Two of these rings lie one on the other in a groove round a moving displacer, and stop helium from slipping past it instead of going through the regenerator inside. The cylinder bore is 76 mm and the groove is 5 mm high with a 70.5 mm floor, and a spring strip 0.5 mm thick and 4.7 mm high behind the rings presses them outward. They slide 25 mm each way 72 times a minute for 10,000 hours in dry helium without oil, must not jam when the pump is warmed to 60 °C, and are needed at 800 a year.

Dry sliding for 86 million strokes, 43 million each way, calls for filled PTFE, which needs no oil. The ring is turned from tube and then split.

PTFE grows much more than the steel cylinder. From 20 to 60 °C the ring gets longer by about π × 74 mm × 0.00012 × 40 = 1.1 mm. The split is 1.5 mm wide, so it stays open and the ring cannot wedge itself in the bore. It also lets the strip push the ring out as it wears.

An open split leaks, which is why two rings share the groove with their splits on opposite sides. Each covers the other's gap, and the strip closes both from behind.

Each ring is 2.4 mm high, so the pair leaves 0.2 mm of the groove free and can move outward. The section is 2 mm thick. With the 0.5 mm strip it takes 2.5 of the 2.75 mm between groove floor and cylinder.

CAD program (OpenSCAD, mm):

```openscad
// First seal ring.

$fn = 192;

BORE_1 = 76;
RING_T = 2;
RING_GAP_1 = 1.5;
RING_H = 2.4;

bore_d = BORE_1;
gap = RING_GAP_1;

linear_extrude(RING_H)
    difference() {
        circle(d = bore_d);
        circle(d = bore_d - 2 * RING_T);
        // split, so that it follows the wall cold and warm
        translate([0, -gap / 2])
            square([bore_d, gap]);
    }
```
